- Protects a gas sensor at the tip of a hand-held probe, and lets gas in even with the nose pressed against a pipe.
- Datum: the shoulder of the brass holder behind it, 15.5 mm across; heights run toward the nose.
- The holder's spigot has an M13 × 0.5 thread and ends at 5 mm.
- Sensor: a can 8.1 mm across, top at 14.2 mm. Its foot, from 6.4 to 6.9 mm, is 9.2 mm across, with a tab reaching 5.5 mm from the axis.
- A stainless gauze disc, 11.3 mm across and 0.3 mm thick, must sit in front of the sensor.
- The user takes the cap off by hand, to dry the tip or change the sensor.
- The tip must pass through a 20 mm gap. It is knocked, dropped from 1 m and wetted with soapy spray.
- 50,000 a year.

Knocks, a fine thread and soapy water point to metal. The cap is turned from C360 brass, which cuts cleanly, and chrome plated. It continues the holder's 15.5 mm, leaves 1.25 mm of wall outside the thread, and is 17 mm long.

A straight knurl runs from 10 to 15 mm, clear of the side holes: 60 ridges of 0.8 mm pitch, 0.35 mm deep. A plain outside is too smooth to unscrew with soapy fingers. On it a 40 N pinch gives about 0.3 N m dry (friction 0.5) but only 0.1 N m soapy (0.15), so a cap tightened dry can stick when wet. On the ridges' 45° flanks, soapy skin holds like a friction of (1 + 0.15) / (1 − 0.15) = 1.35. With only half of the pinch on them the mean is 0.75, and 2 × 0.75 × 40 N × 7.75 mm gives 0.47 N m. A dry hand can tighten harder on the knurl too, so the user's instructions must say to tighten the cap only lightly. The knurl is rolled before plating, on a band turned to 15.2 mm, and its ridges rise to the cap's 15.5 mm.

Gas enters by a 6 mm opening in the nose. Four 2.5 mm holes through the side, 7.6 mm from the shoulder, stay open when the nose is pressed on a pipe. Gas from them rises through a 1.25 mm gap round the can.

The thread's 12.5 mm core bore runs on to 10 mm, because the sensor's tab would foul the 10.6 mm chamber beyond. The gauze goes in dished and is pushed flat into a groove 11.5 mm across, behind the 1 mm end wall.

The holes add up to 48 mm², but the gauze leaves only about 11 of the nose's 28 mm². The response time has to be tested.

The model, in FreeCAD:

```python
"""Sensor cap."""

import FreeCAD as App
import Part
from FreeCAD import Vector

HEAD_D = 15.5
SPIGOT = 5
HEAD_THREAD = 13
HEAD_PITCH = 0.5
SENSOR_CAP, CAP_END, CHAMBER, INLET, VENT, VENT_AT = 17, 1, 10.6, 6, 2.5, 9.4
GAUZE_GROOVE = (11.5, 0.5)
CAP_BORE, CAP_ROOF = 10, SENSOR_CAP - CAP_END  # the tap drill runs on past the vents and the can's tab
HEAD_EDGE = 0.2
NOSE_EDGE = 0.8
KNURL, KNURL_DEPTH, KNURL_FROM, KNURL_TO = 60, 0.35, 10, 15  # straight ridges of 0.8 pitch, for soapy fingers, clear of the vents
CAP_THREAD = SPIGOT + 2.5 * HEAD_PITCH
CAP_PROFILE = [(HEAD_D / 2 - HEAD_EDGE, 0), (HEAD_D / 2, HEAD_EDGE), (HEAD_D / 2, SENSOR_CAP - NOSE_EDGE), (HEAD_D / 2 - NOSE_EDGE, SENSOR_CAP),
               (INLET / 2, SENSOR_CAP), (INLET / 2, CAP_ROOF), (GAUZE_GROOVE[0] / 2, CAP_ROOF), (GAUZE_GROOVE[0] / 2, CAP_ROOF - GAUZE_GROOVE[1]),
               (CHAMBER / 2, CAP_ROOF - GAUZE_GROOVE[1]), (CHAMBER / 2, CAP_BORE), ((HEAD_THREAD - HEAD_PITCH) / 2, CAP_BORE),
               ((HEAD_THREAD - HEAD_PITCH) / 2, CAP_THREAD), (HEAD_THREAD / 2, CAP_THREAD), (HEAD_THREAD / 2, HEAD_EDGE), (HEAD_THREAD / 2 + HEAD_EDGE, 0)]

Z_AXIS = Vector(0, 0, 1)

profile = Part.makePolygon([Vector(r, 0, z) for r, z in CAP_PROFILE + CAP_PROFILE[:1]])
cap = Part.Face(profile).revolve(Vector(0, 0, 0), Z_AXIS, 360)
for axis in (Vector(0, 1, 0), Vector(1, 0, 0)):
    vent = Part.makeCylinder(VENT / 2, 2 * HEAD_D, Vector(0, 0, SENSOR_CAP - VENT_AT) - axis * HEAD_D, axis)
    cap = cap.cut(vent)
# Square bars, edge inward, leave the knurl's 90 degree grooves
corners = [(KNURL_DEPTH, 0), (0, KNURL_DEPTH), (-KNURL_DEPTH, 0), (0, -KNURL_DEPTH), (KNURL_DEPTH, 0)]
square = Part.makePolygon([Vector(HEAD_D / 2 + x, y, KNURL_FROM) for x, y in corners])
bar = Part.Face(square).extrude(Vector(0, 0, KNURL_TO - KNURL_FROM))
grooves = [bar.rotated(Vector(0, 0, 0), Z_AXIS, i * 360 / KNURL) for i in range(KNURL)]
cap = cap.cut(grooves)

result = cap
Part.show(result)
```
